A cartridge holder twists on to a syringe by two opposed pins, and I need the pin. Radii are from the holder's axis.

The holder's wall runs from 5.0 to 5.975 mm, with a reamed 2 mm cross hole for each pin. The pins stand out into hooked slots in a collar whose wall runs from 6.0 to 7.25 mm; the slots are 2.65 mm wide at the entry. Nothing may stand proud of the collar, nor into the holder's bore, where a thin plastic sleeve slides.

The holder is stainless steel and weldable. The two pins share 290 N along the axis, and must last 10,000 twists and steam at 134 °C. Yearly need: 6,000.

The pin spans radii 5.05 to 7.2 mm, so it is 2.15 mm long and stays 0.05 mm clear of the bore. Its outer end is flat and the collar round, so its edge comes nearest to the collar's skin: it reaches 7.23 mm from the axis, 0.02 mm inside the limit.

At 2.02 mm across it is a 0.02 mm press in its hole. Each pin carries 145 N, and 145 / 3.2 mm² is 45 MPa in shear, so strength doesn't call for a hardened steel. I choose 304 because a press this short could work loose in steam, and 304 takes a laser weld. The 0.25 mm chamfer on the inner end makes room for that weld, so the bore stays smooth.

The outer edge is rounded 0.4 mm because a square one would reach 7.27 mm and stand proud of the collar. The pins are turned from bar and tumbled.

The model, in CadQuery:

```python
"""Bayonet pin. x runs outward from its inner end, which lies 5.05 mm from the holder's axis."""

import cadquery as cq

PIN_PRESS = 0.02
PIN_D = 2
PIN_R = (PIN_D + PIN_PRESS) / 2
BAYONET_PIN_L = 2.15
BAYONET_PIN = [(0, PIN_D / 2 - 0.25), (0.25, PIN_R), (BAYONET_PIN_L, PIN_R)]  # its chamfer takes the weld

result = (
    cq.Workplane("XY")
    .polyline([(0, 0), *BAYONET_PIN, (BAYONET_PIN_L, 0)])
    .close()
    .revolve(360, (0, 0, 0), (1, 0, 0))
    .faces(">X")
    .edges()
    .fillet(0.4)
)
```
